A scooter's 67 V battery pack is held in a shrink sleeve. At one end the management board's components face outward, and we need something between them and the chassis that also gives the sleeve a firm edge to shrink on.

Datum is the middle of that end. The shrunk sleeve measures 160.4 × 41.2 mm inside, with corners of 6 mm radius. Four leads come straight out on the long centre line: two power leads of 4 mm at −43 and −35, an alarm lead of 2.5 mm at −20, and a charging lead of 2.5 mm at +30.

It must insulate and be self-extinguishing. It carries no load but the sleeve's squeeze. Volume: 20,000 a year.

The job is flat: insulate, fill the sleeve's end and let four leads through. So it is cut from 1 mm polycarbonate sheet of V0 grade with a steel-rule die, which costs far less than a mould and needs no draft. One millimetre is stiff enough for the sleeve to shrink round its edge.

The outline equals the sleeve's inside, 160.4 × 41.2 mm with 6 mm corners, so the sleeve has no sharp corner to tear on.

The holes lie on the centre line at the leads' places. Those for the power leads are 4.3 mm and the alarm lead's is 2.8 mm, which is 0.3 mm over each lead: it threads easily but can't wander. The charging lead's hole is 4.3 mm too, and so is loose on its lead. Between the two power holes 3.7 mm of sheet remains.

CAD program (OpenSCAD, mm):

```openscad
// Pack lead end.

$fn = 96;

bms_ports = [["minus", -43], ["plus", -35], ["alarm", -20], ["charge", 30]];
holder_h = 41.2;
holder_l = 158.8;
strap_room = 0.8;
pack_end_t = 1;
power_d = 4;
pair_d = 2.5;
pack_end = [holder_l + 2 * strap_room, holder_h, 6];
lead_holes = [for (p = bms_ports) [p[1], p[0] == "alarm" ? pair_d + 0.3 : power_d + 0.3]];

eps = 0.01;

// holes are x and diameter.
module make_sheet(w, l, t, r = 3, holes = []) {
    difference() {
        linear_extrude(t)
            offset(r)
                square([w - 2 * r, l - 2 * r], center = true);
        for (h = holes)
            translate([h[0], 0, -eps])
                cylinder(d = h[1], h = t + 2 * eps);
    }
}

make_sheet(pack_end[0], pack_end[1], pack_end_t, pack_end[2], lead_holes);
```
